- Right front flipper of a swimming toy: it rows in water, and on a dry table it has to push the toy forwards.
- Datum: the hinge's pivot. "Out" runs along the shaft, "aft" square to it, both level; mm. The shaft points 35° ahead of abeam.
- Motion: ±12° about the upright axis, up to 6 times a second, with 0.2 mN·m.
- Shaft: 1.5 steel wire, straight to 6 out, then bent 48° aft at radius 5. The 5.1 leg ends in a flat eye, 3 long, 2.9 wide and 0.6 thick, with a 1.3 hole.
- Hull: a ring of radius 4 ends at 4 out. The shell's rim reaches 5.2 out, from 5.1 above the pivot.
- The table lies 6.1 below the pivot.
- Reach from the pivot: 40 at most.
- Children pull at it with up to 90 N. 1,000,000 a year.

The flipper must grip a steel hook for good and still be soft to a child, so it is TPE, injection moulded over the primed hook. The material runs through the eye's hole, so a pull has to tear it and not just break the bond. That plug alone shears at about 13 N, though: two faces of 1.33 mm² at some 5 MPa. The 90 N hang on the bond, at about 1.5 MPa over the hook's 60 mm², so moulded samples must hold a 90 N pull before the flipper goes into production.

The blade sweeps 32 mm aft and is 12 mm deep. It thins from 4.6 mm near the root to under 2 mm towards the tip, so the tip yields. The wrist starts at 4.7 mm out and clears the hull's ring at both ends of the swing.

The blade stays about 1 mm above the table, where it would only drag. A claw under the wrist does the pushing. It slants 28° towards the toy's tail and reaches 0.35 mm below table level, so it digs in on the back stroke and skids on the forward one. It stands 5.8 mm from the pivot, where 0.2 mN·m gives 34 mN.

Shallow scales, 0.2 mm high, cover the outer face.

CAD program (FreeCAD, mm):

```python
"""Right flipper. Origin at the hinge's pivot, Z out along the shaft, Y up.

It is built as the left flipper, with X aft, and mirrored at the end, so that X then points forward.
"""

import math
import FreeCAD as App
import Part
from FreeCAD import Vector

PIVOT_Z = 6.1
SHAFT_ANGLE = 35
SHAFT_D, SHAFT_IN, SHAFT_CHAMFER = 1.5, -3.9, 0.3  # hard-drawn wire, smooth from end to end
HOOK_AT, HOOK_R, HOOK_ANGLE, HOOK_L = 6, 5, 48, 5.1  # the shaft's outer end bends into the blade
EYE_FLAT, EYE_HOLE = 3, 1.3  # the hook ends in a flat eye, through which the flipper is moulded
PIN_D = 0.8
PIN_L = 6
PIN_AT = -2.2
FORK_HALF = 3.9
BLADE_ROWS = [(-1.9, 5.7, 8.1, 0.6, 0.4, 0.25), (-1.1, 6.5, 7.9, 2.5, 1.6, 0.26), (0.8, 8.5, 7.7, 3.8, 2.3, 0.28), (4, 11.5, 7.3, 5, 2.1, 0.32), (9, 13.7, 7.1, 6, 1.5, 0.36), (15, 14.6, 7.1, 6, 1.3, 0.38), (21, 14.6, 7.1, 5.3, 1.2, 0.38), (26.5, 13.9, 7.3, 3.8, 1, 0.38), (30.4, 13.1, 7.4, 2.3, 0.8, 0.38), (32, 12.7, 7.5, 0.6, 0.35, 0.38)]
WRIST_ROWS = [(4.7, 0, 1.5, 1.5), (5.4, 0.2, 2.2, 2), (6.3, 0.5, 2.5, 2.1), (7.3, 0.8, 2.2, 1.9), (8.2, 1.6, 2.4, 1.9), (9.2, 2.2, 2.1, 1.7), (10.2, 2.6, 1.2, 1.1)]
CLAW_REACH = 5.8
CLAW_SLANT = 28
CLAW_PRESS = 0.35
CLAW_ROWS = [(0, 0.2, 0.5), (0.1, 0.35, 0.75), (0.4, 0.5, 1), (5.4, 0.8, 1.2)]  # up from the tip, half thickness, half width
BLADE_SCALES = [(-0.3, (-0.45, 0.1, 0.6)), (0.7, (-0.65, -0.2, 0.3, 0.72)), (1.8, (-0.45, 0, 0.5)), (2.9, (-0.7, -0.25, 0.22, 0.68)), (4.3, (-0.78, -0.45, -0.05, 0.42)), (5.9, (-0.65, -0.28, 0.15, 0.65)), (7.9, (-0.78, -0.45, -0.02, 0.5)),
                (10.2, (-0.72, -0.3, 0.2, 0.68)), (12.9, (-0.78, -0.42, 0.1, 0.62)), (16, (-0.68, -0.2, 0.45)), (19.8, (-0.6, 0, 0.6)), (24, (-0.4, 0.4)), (28, (0,))]
BLADE_SCALE_SLANT = 0.125
SCALE_GAP, SCALE_FLANK, SCALE_RELIEF = 0.12, 0.3, 0.2
CLAW_FRAME = App.Placement(Vector(), App.Rotation(Vector(0, 1, 0), SHAFT_ANGLE)) * App.Placement(Vector(0, -PIVOT_Z - CLAW_PRESS, CLAW_REACH), App.Rotation())  # in the left flipper's frame, at the claw's tip: X towards the toy's tail, Y up


def eased(rows, steps=2):
    """Rows with more of them between, on smooth curves through the given ones."""
    ends = [[2 * a - b for a, b in zip(*rows[:2])], *rows, [2 * a - b for b, a in zip(*rows[-2:])]]
    curve = lambda t, a, b, c, d: b + t * (c - a + t * (2 * a - 5 * b + 4 * c - d + t * (3 * (b - c) + d - a))) / 2
    return [*([curve(i / steps, *v) for v in zip(*ends[k:k + 4])] for k in range(len(rows) - 1) for i in range(steps)), list(rows[-1])]


def row_at(rows, place):
    """The row whose first size is place, between two of the given ones."""
    a, b = next(((a, b) for a, b in zip(rows, rows[1:]) if b[0] >= place), rows[-2:])
    return [u + (v - u) * (place - a[0]) / (b[0] - a[0]) for u, v in zip(a, b)]


def closed_spline(points):
    """A smooth closed wire through the points."""
    curve = Part.BSplineCurve()
    curve.interpolate(Points=points, PeriodicFlag=True, Parameters=[float(k) for k in range(len(points) + 1)])
    return Part.Wire([curve.toShape()])


def oval(centre, one, other):
    """An ellipse from two of its half axes, which may lean."""
    turns = [math.radians(30 * k + 15) for k in range(12)]
    return closed_spline([Vector(centre) + Vector(one) * math.cos(t) + Vector(other) * math.sin(t) for t in turns])


def scale_outline(seed, others, corners, gap=SCALE_GAP):
    """A scale: what lies nearer to its seed than to the others, less the gap, with its corners rounded."""
    for other in others:
        way = (other - seed).normalize()
        over = lambda p: (p - seed).dot(way) - ((other - seed).Length - gap) / 2
        kept = []
        for a, b in zip(corners, corners[1:] + corners[:1]):
            kept += [a] * (over(a) <= 0)
            if over(a) * over(b) < 0:
                kept.append(a + (b - a) * (over(a) / (over(a) - over(b))))
        corners = kept
    border = [[0, corners[0].x, corners[0].y]]
    for a, b in zip(corners, corners[1:] + corners[:1]):
        border.append([border[-1][0] + (b - a).Length, b.x, b.y])
    marks = [Vector(*row_at(border, border[-1][0] * k / 42)[1:]) for k in range(42)]
    return [sum((marks[k + i] for i in range(-2, 3)), Vector()) * (1 / 5) for k in range(-3, 39, 3)]


def shrunk(outline):
    """A scale's outline at the top of its flank."""
    middle = sum(outline, Vector()) * (1 / len(outline))
    return [p + (middle - p).normalize() * SCALE_FLANK for p in outline]


def cushion(*outlines):
    """The body from which a plate or scale is cut: its outlines run from deep under the skin to clear above it, and its sloping flank lies between the middle two."""
    return Part.makeLoft([closed_spline(points) for points in outlines], True, True)


def make_shaft():
    """Both flippers take the same shaft, the right one turned over."""
    flat_t, flat_w, run_out = 0.4 * SHAFT_D, 1.96 * SHAFT_D, 1.2 * SHAFT_D
    straight = HOOK_L - EYE_FLAT - run_out

    stem = Part.makeCylinder(SHAFT_D / 2, HOOK_AT - SHAFT_IN, Vector(0, 0, SHAFT_IN))
    stem = stem.makeChamfer(SHAFT_CHAMFER, [e for e in stem.Edges if abs(e.CenterOfMass.z - SHAFT_IN) < 0.001])
    bend = Part.Face(Part.Wire([Part.makeCircle(SHAFT_D / 2, Vector(0, 0, HOOK_AT))]))
    bend = bend.revolve(Vector(HOOK_R, 0, HOOK_AT), Vector(0, 1, 0), HOOK_ANGLE)

    # the eye, with Z along the hook's leg and X across it
    leg = App.Placement(Vector(HOOK_R, 0, HOOK_AT), App.Rotation(Vector(0, 1, 0), HOOK_ANGLE)) * App.Placement(Vector(-HOOK_R, 0, straight), App.Rotation(Vector(0, 0, 1), 90))
    x, y = flat_w / 2, flat_t / 2
    round_end = Part.Wire([Part.makeCircle(SHAFT_D / 2)])
    flat_end = Part.makePolygon([Vector(-x, -y, run_out), Vector(x, -y, run_out), Vector(x, y, run_out), Vector(-x, y, run_out), Vector(-x, -y, run_out)])
    eye = Part.makeCylinder(SHAFT_D / 2, straight, Vector(0, 0, -straight))
    eye = eye.fuse(Part.makeLoft([round_end, flat_end], True))
    eye = eye.fuse(Part.makeBox(flat_w, flat_t, EYE_FLAT, Vector(-x, -y, run_out)))
    eye = eye.cut(Part.makeCylinder(EYE_HOLE / 2, SHAFT_D, Vector(0, -SHAFT_D / 2, run_out + EYE_FLAT / 2), Vector(0, 1, 0)))

    shaft = stem.fuse(bend).fuse(eye.transformed(leg.toMatrix()))
    return shaft.cut(Part.makeCylinder(PIN_D / 2, PIN_L, Vector(0, FORK_HALF, PIN_AT), Vector(0, -1, 0)))


def blade_sections(lift=0):
    return [oval((along, z - PIVOT_Z, out + lift), (0, 0, -thick), (0, depth, -lean * depth)) for along, out, z, depth, thick, lean in eased(BLADE_ROWS)]


def blade_scales():
    """The scales are laid out on the unrolled blade, and rise along the shaft."""
    rows = eased(BLADE_ROWS, 8)
    run = [0]
    for a, b in zip(rows, rows[1:]):
        run.append(run[-1] + math.dist(a[:2], b[:2]))
    unrolled = [[s, *row] for s, row in zip(run, rows)]
    seeds = []
    for along, shares in BLADE_SCALES:
        _, s, z, depth = row_at([[row[1], row[0], *row[3:5]] for row in unrolled], along)
        seeds += [Vector(s + share * along * BLADE_SCALE_SLANT, z + share * depth, 0) for share in shares]
    field = [Vector(s, z + way * 0.9 * depth, 0) for way in (-1, 1) for s, _, _, z, depth, _, _ in unrolled[8:66:7][::-way]]

    def on_blade(p, lift):
        _, along, out, z, depth, thick, lean = row_at(unrolled, p.x)
        return Vector(along, p.y - PIVOT_Z, out - lean * (p.y - z) + thick * math.sqrt(1 - ((p.y - z) / depth) ** 2) + lift)

    for seed in seeds:
        outline = scale_outline(seed, [s for s in seeds if s is not seed], field)
        foot, brow = [on_blade(p, -0.1) for p in outline], [on_blade(p, SCALE_RELIEF + 0.1) for p in shrunk(outline)]
        slope = sum((a.cross(b) for a, b in zip(foot, foot[1:] + foot[:1])), Vector())
        flat = lambda points, lift: [Vector(p.x, p.y, p.z - (p - foot[0]).dot(slope) / slope.z + lift) for p in points]
        yield cushion(flat(foot, -2), foot, brow, flat(brow, 2))


def claw_sections():
    slant = math.tan(math.radians(CLAW_SLANT))
    return [oval((-up * slant, up, 0), (thick, 0, 0), (0, 0, width)).transformed(CLAW_FRAME.toMatrix()) for up, thick, width in CLAW_ROWS]


def smooth_loft(sections):
    """A solid with a smooth skin over its sections."""
    return Part.makeLoft(sections, True, False, False, 8)


def flipper_body():
    """The left flipper's outside."""
    skin = smooth_loft(blade_sections(SCALE_RELIEF))
    scales = [solid for scale in blade_scales() for solid in scale.common(skin).Solids]
    body = smooth_loft(blade_sections()).fuse(scales)
    body = body.fuse(smooth_loft([oval((along, 0, out), (0, -depth, 0), (width, 0, 0)) for out, along, width, depth in eased(WRIST_ROWS)]))
    return body.fuse(Part.makeLoft(claw_sections(), True, True))


def make_left_flipper():
    """Moulded over the shaft's hook and through its eye."""
    return flipper_body().cut(make_shaft())


result = make_left_flipper().mirror(Vector(0, 0, 0), Vector(1, 0, 0))
Part.show(result)
```
